The control cabinet of a pallet wrapper stands above the chassis deck on this part. Below it is a steel foot plate of 116 x 80 mm, held down by four M8 socket screws at 92 x 54 mm centres, which must stay reachable from above. On top sits a 96 mm wide steel bracket, whose underside is 374 mm above the foot plate. The cabinet weighs about 10 kg. The worst load is a person who leans on its stop button with 300 N, level and across the foot plate's shorter side, 660 mm above that plate. Indoor use; 150 pieces a year.

The lean decides this part: 300 N x 0.66 m = 198 N m at the foot. A closed section resists that from any side and needs no folding or seam, so I saw rectangular tube, 60 x 40 x 3 mm in S235, to 374 mm, and weld both ends.

The load acts across the tube's 40 mm depth, its weaker way. The section modulus there is about 6,800 mm³, so the stress is 29 MPa. The column's own bending moves the button by about 0.9 mm.

The 60 mm side lies along the foot plate's 116 mm. The screws' centres are then 16 mm beyond the tube's narrow faces, which leaves room for their 13 mm heads and a straight key. The tube has no holes, and both ends are square cuts.

The part in build123d (millimetres):

```python
"""Column."""

from build123d import *

DECK_Z = 268
CABINET_Z = 662
COLUMN = (60, 40, 3)
COLUMN_FOOT = (116, 80, 8)
BRACKET_T = 6
COLUMN_TOP = CABINET_Z - 2 * BRACKET_T


def hollow_bar(width, depth, wall, length):
    with BuildPart() as bar:
        with BuildSketch():
            RectangleRounded(width, depth, 2 * wall)
            RectangleRounded(width - 2 * wall, depth - 2 * wall, wall, mode=Mode.SUBTRACT)
        extrude(amount=length)
    return bar.part


result = hollow_bar(*COLUMN, COLUMN_TOP - DECK_Z - COLUMN_FOOT[2])
```
